Inside a welding robot's wire feeder, two crossbars do a double job: they lift the wire drive off the floor, and they hold the sides of the sheet cover.

Take the drive's centre line at floor level as zero, y across, z up, in mm. Each bar lies on the flat floor. An insulating plate rests on it at z 14, held down by two M6 screws that pass from the drive through to below the floor, at y ±24. The cover's inner faces are at y −83.5 and y 63.5. Its 1.5 mm skin is held by one M4x10 screw on each side, at z 7.

The drive weighs 3.2 kg and shakes with the arm. The cover comes off often. 800 bars a year.

Height and length are given, so the question is the simplest stock that does both jobs. A 14 mm square bar of 6061-T6 has the right height as bought. It is sawn to 147 mm, so that its ends just meet both sides of the cover and the screws don't pull the skin inward.

The two M6 pass through plain 6.6 mm holes and squeeze the bar between plate and floor. At 14 mm wide, 3.7 mm of metal remains on each side of a hole. The M4 threads go straight into the end faces, at mid-height and 10 mm deep. That gives more than two diameters of thread in aluminium, which suits a cover that is often removed.

The holes are off-centre along the bar, as the cover is. All four are drilled in one jig, so no milling is needed.

The part in CadQuery (millimetres):

```python
"""Cover bar."""

import math
import cadquery as cq

FEEDER_Y = (-85, 65)
FEEDER_SKIN = 1.5
BAR = 14
BAR_Y = (FEEDER_Y[0] + FEEDER_SKIN, FEEDER_Y[1] - FEEDER_SKIN)

M6_CLEAR = 6.6
M4, M4_PITCH, M4_DRILL = 4, 0.7, 3.3
SCREW_LENGTH = 10
TAP_DEPTH = math.ceil(SCREW_LENGTH - FEEDER_SKIN + 1.5 * M4_PITCH)
TAP_DRILL_DEPTH = TAP_DEPTH + 3 * M4_PITCH
TAP_TIP = M4_DRILL / 2 * math.tan(math.radians(20))

bar = (
    cq.Workplane("XY", origin=(0, sum(BAR_Y) / 2, 0))
    .box(BAR, BAR_Y[1] - BAR_Y[0], BAR, centered=(True, True, False))
    .faces(">Z")
    .workplane(origin=(0, 0, BAR))
    .pushPoints([(0, -24), (0, 24)])
    .hole(M6_CLEAR)
)

# tapped holes for the cover screws, one in each end
for end, y, inward in (("<Y", BAR_Y[0], 1), (">Y", BAR_Y[1], -1)):
    tip = cq.Solid.makeCone(
        M4_DRILL / 2, 0, TAP_TIP,
        pnt=cq.Vector(0, y + inward * TAP_DRILL_DEPTH, BAR / 2),
        dir=cq.Vector(0, inward, 0),
    )
    bar = (
        bar.faces(end)
        .workplane(origin=(0, y, BAR / 2))
        .circle(M4 / 2)
        .cutBlind(-TAP_DEPTH)
        .faces(end)
        .workplane(origin=(0, y, BAR / 2))
        .circle(M4_DRILL / 2)
        .cutBlind(-TAP_DRILL_DEPTH)
        .cut(cq.Workplane(obj=tip))
    )

result = bar
```
